Between a robot's hollow forearm housing and the reducer that rolls its wrist sits a connecting piece. Positions are along the forearm, from the housing's front face.

- Housing: 130 mm bore, with sixteen clearance holes for M6 on a 204 mm circle and a 6 mm pin on the same circle.
- Reducer: its mounting face at 80 mm, a 182 mm pilot that reaches back to 71 mm, eight M10 screws on a 200 mm circle, and a 6 mm pin.
- A drive tube turns through the middle at up to 1,200 rpm. Its 6009 bearing (45 × 75 × 16) starts at 28 mm and must be held endwise. Just behind it the tube has a 50 mm land for a seal.
- Reducer grease must not reach the housing, and must be filled and vented from outside.
- A gauge sets the roll to zero. One of its pins enters a 4 mm radial hole in this piece, at 70 mm and 10° from straight below; the other enters the next link.
- Loads: 1,020 N m of roll, and 2,400 N m of bending at peak.
- The piece hangs far out on the arm, so weight matters.

Quantity: 200 a year.

All the fits are round and on one axis, so I turn the piece from 6061-T6 bar in two chuckings. Aluminium keeps the weight down.

The outside is 224 mm, which leaves 10 mm beyond the M6 circle. A spigot enters the housing's bore, and a 182 mm recess takes the reducer.

In between, the bore steps down to a web. It holds a 50 × 68 × 8 lip seal, then the bearing on a 75 mm seat, with a circlip in front. The seal shuts the grease in on the reducer's side, and two radial 10 mm threads reach that room for filling and venting.

Sixteen M6 screws carry the bending with 4 × 2,400 / (16 × 0.204) = 2.9 kN on the worst one. The roll needs 1,020 / 0.102 = 10 kN of friction, or about 4.2 kN of clamping per screw. Together that is 7.1 kN, within an M6 screw's usual preload of about 9. Their threads are 16 mm deep, as aluminium needs.

The model, in CadQuery:

```python
"""Collar, along z. The housing's front face, from which the brief counts, is at z = 580; the reducer lies toward +z."""

import math
import cadquery as cq

PILOT_PLAY = 0.1  # what a slip fit takes off a pilot over 100
DOWEL = (6, 16)
ZERO_HOLE = (4, 5)
PITCH = {6: 1, 10: 1.5}


def ring(diameter, count, start=0):
    angles = [math.radians(start + 360 * k / count) for k in range(count)]
    return [(diameter / 2 * math.cos(a), diameter / 2 * math.sin(a)) for a in angles]


def on(points, height, way):
    """Planes at the points of a joint face, whose normals are z times way."""
    return [cq.Plane(origin=(x, y, height), xDir=(1, 0, 0), normal=(0, 0, way)) for x, y in points]


def radial(angles, radius, z):
    """Planes round the z axis, whose normals point toward it."""
    planes = []
    for angle in angles:
        x, y = math.cos(math.radians(angle)), math.sin(math.radians(angle))
        planes.append(cq.Plane(origin=(radius * x, radius * y, z), xDir=(0, 0, 1), normal=(-x, -y, 0)))
    return planes


def tapped(size, depth):
    r, pitch = size / 2, PITCH[size]
    core, drilled = r - pitch / 2, depth + 3 * pitch
    return [(0, 0), (r, 0), (r, depth), (core, depth), (core, drilled), (0, drilled + core * 0.36)]


def in_jig(d, depth):
    """Blind holes that are reamed through a bush: the reamer goes down to the drill's point."""
    r = d / 2
    return [(0, 0), (r, 0), (r, depth + 1), (0, depth + 1 + 0.6 * r)]


def spin(profile):
    """Revolves a profile of (radius, height) about the z axis."""
    return cq.Workplane("XZ").polyline(profile).close().revolve(360, (0, 0, 0), (0, 1, 0))


def holes(profile, planes):
    """One pattern of holes, each going in along its plane's normal."""
    tool = spin(profile).val()
    return cq.Workplane("XY").newObject([tool.moved(plane.location) for plane in planes])


# RV-50C hollow
RV50_PILOT, RV50_CIRCLE, RV50_COUNT = 182, 200, 8
# The pin is between two screws, and one and a half of its diameters from the pilot at least.
RV50_PIN = (max(RV50_CIRCLE / 2, RV50_PILOT / 2 + 1.5 * DOWEL[0]), 0)

COLLAR_D, COLLAR_REAR, COLLAR_FRONT, COLLAR_PILOT = 224, 580, 660, 130
COLLAR_CIRCLE = 204
COLLAR_SCREWS, COLLAR_PIN = ring(COLLAR_CIRCLE, 16, 11.25), (COLLAR_CIRCLE / 2, 0)
B6009 = (45, 75, 16)
COLLAR_SEAL = (50, 68, 8)
EDGE = 0.5


def contour(start, steps, way):
    """Steps as (diameter, z), their edges broken; way is 1 outside and -1 in a bore."""
    points, z = [], start
    for k, (d, end) in enumerate(steps):
        before = steps[k - 1][0] if k else None
        after = steps[k + 1][0] if k + 1 < len(steps) else None
        r = d / 2
        if before is None or way * (d - before) > 0:
            points += [(r - way * EDGE, z), (r, z + EDGE)]
        else:
            points.append((r, z))
        if after is None or way * (d - after) > 0:
            points += [(r, end - EDGE), (r - way * EDGE, end)]
        else:
            points.append((r, end))
        z = end
    return points


CLIP_GROOVE, CLIP_THICK = 78, 2.5
TUBE_BEARING = 608
J4_ZERO_ANGLE = 260

start = COLLAR_REAR - 7
outside = [(COLLAR_PILOT - PILOT_PLAY, COLLAR_REAR), (COLLAR_D, COLLAR_FRONT)]
inside = [
    (116, 596),
    (58, TUBE_BEARING - COLLAR_SEAL[2]),
    (COLLAR_SEAL[1], TUBE_BEARING),
    (B6009[1], 631),
    (164, 649),
    (RV50_PILOT, COLLAR_FRONT),
]
collar = spin(contour(start, outside, 1) + contour(start, inside, -1)[::-1])

# The groove of the circlip that bears on the bearing
collar = collar.cut(
    cq.Workplane("XY", origin=(0, 0, TUBE_BEARING + B6009[2]))
    .circle(CLIP_GROOVE / 2)
    .extrude(CLIP_THICK + 0.1)
)

# housing
collar = collar.cut(holes(tapped(6, 16), on(COLLAR_SCREWS, COLLAR_REAR, 1)))

# J4 reducer
flange_holes = ring(RV50_CIRCLE, RV50_COUNT, 180 / RV50_COUNT)
collar = collar.cut(holes(tapped(10, 20), on(flange_holes, COLLAR_FRONT, -1)))

# grease holes
for plane in radial((-45, -135), COLLAR_D / 2, 640):
    collar = collar.cut(cq.Workplane(plane).circle(10 / 2).extrude(32))

# J4 zero hole
collar = collar.cut(holes(in_jig(*ZERO_HOLE), radial([J4_ZERO_ANGLE], COLLAR_D / 2, COLLAR_FRONT - 10)))

# housing pin and J4 reducer pin
pin_hole = in_jig(DOWEL[0], DOWEL[1] / 2 + 1)
collar = collar.cut(holes(pin_hole, on([COLLAR_PIN], COLLAR_REAR, 1)))
collar = collar.cut(holes(pin_hole, on([RV50_PIN], COLLAR_FRONT, -1)))

result = collar
```
